A thruster's plastic propeller needs a hard centre that passes the shaft's torque into the moulded hub.

- Shaft: 5.95 mm seat, starting at a shoulder (the datum). The seat is 12.5 mm long, followed by an M5 thread.
- A 2.5 × 12 mm slotted spring pin (ISO 8752) crosses the shaft, 2.5 mm from the datum. It is 2.8 to 2.9 mm across before it is driven in.
- A washer, 10 mm across, and a lock nut clamp the propeller from the front, 15 mm from the datum.
- Hub: glass-filled nylon, 22 mm across and 15 mm long, moulded around this piece.
- Torque 1.2 N m at peak, thrust about 60 N, both ways.
- The propeller must slide on and off over the fitted pin.
- Constantly in fresh or sea water. 300 needed a year.

Nylon clamped under a nut creeps, and a thin pin would cut into it. A metal core takes both loads, so I turn it from 316. Sea water hardly attacks its open faces but can pit it in the tight gaps at the bore and under the nylon, so the core is rinsed after use and looked at whenever the propeller is off.

It is 15 mm long with a 6 mm bore. The seat ends 2.5 mm short of its front, so the nut clamps the core against the shoulder and not the shaft's own step.

A slot 3 mm wide and 4.3 mm deep crosses the rear face to take the pin. Outside the shaft the pin's ends can spring open to 2.9 mm: a 2.7 mm slot would be up to 0.2 mm too narrow and could jam on them, while this one leaves at least 0.1 mm. At peak each end of the pin pushes with about 1.2/(2 × 0.0045) = 133 N, which steel bears easily. The 14 mm outside covers the 12 mm pin and leaves 4 mm of nylon around it.

The outside is knurled against turning. A groove, 3 mm wide and 13 mm across, locks the nylon lengthwise: 60 N on its 21 mm² ledge is 2.8 MPa.

CAD program (build123d, mm):

```python
"""Hub core. Knurled and moulded into the propeller: the nut clamps it against the shaft's shoulder, and its slot takes the drive pin.

The shoulder is at z = -6 and the nut's washer at z = 9. The knurl is not drawn.
"""

from build123d import *

PROP_SEAT_D = 5.95
HUB_BACK = -6
HUB_FRONT = 9
DRIVE_PIN_Z = -3.5
HUB_CORE_D = 14
HUB_GROOVE = (13, 2, 5)
PIN_SLOT = (3, DRIVE_PIN_Z + 1.8)  # the pin's free ends can spring open to 2.9


def half_section(points):
    """Half section of a round piece from (diameter, z) or (diameter, z, chamfer)."""
    corners, out = [Vector(p[0] / 2, p[1]) for p in points], []
    for k, (p, v) in enumerate(zip(points, corners)):
        out += [v + (corners[(k + step) % len(points)] - v).normalized() * p[2] for step in (-1, 1)] if len(p) > 2 else [v]
    with BuildSketch(Plane.XZ) as sketch:
        with BuildLine():
            Polyline(*out, close=True)
        make_face()
    return sketch.sketch


def outline(points, plane=Plane.XY):
    """A closed outline from (x, y, corner radius)."""
    with BuildSketch(plane) as sketch:
        with BuildLine():
            Polyline(*[p[:2] for p in points], close=True)
        make_face()
        for x, y, r in points:
            if r:
                fillet(sketch.vertices().sort_by_distance((x, y, 0))[0], r)
    return sketch.sketch


def oblong(x0, x1, y0, y1, r=0):
    return [(x0, y0, r), (x1, y0, r), (x1, y1, r), (x0, y1, r)]


def block(x0, x1, y0, y1, z0, z1, r=0, plane=Plane.XY, mode=Mode.ADD):
    extrude(outline(oblong(x0, x1, y0, y1, r), plane.offset(z0)), z1 - z0, dir=plane.z_dir, mode=mode)


def make_hub_core_blank(bore=round(PROP_SEAT_D)):
    d, low, high = HUB_GROOVE
    with BuildPart() as blank:
        revolve(half_section([(bore, HUB_BACK), (HUB_CORE_D, HUB_BACK), (HUB_CORE_D, low), (d, low), (d, high), (HUB_CORE_D, high), (HUB_CORE_D, HUB_FRONT), (bore, HUB_FRONT)]), Axis.Z)
    return blank.part


with BuildPart() as core:
    add(make_hub_core_blank())
    block(-HUB_CORE_D, HUB_CORE_D, -PIN_SLOT[0] / 2, PIN_SLOT[0] / 2, HUB_BACK, PIN_SLOT[1], mode=Mode.SUBTRACT)

result = core.part
```
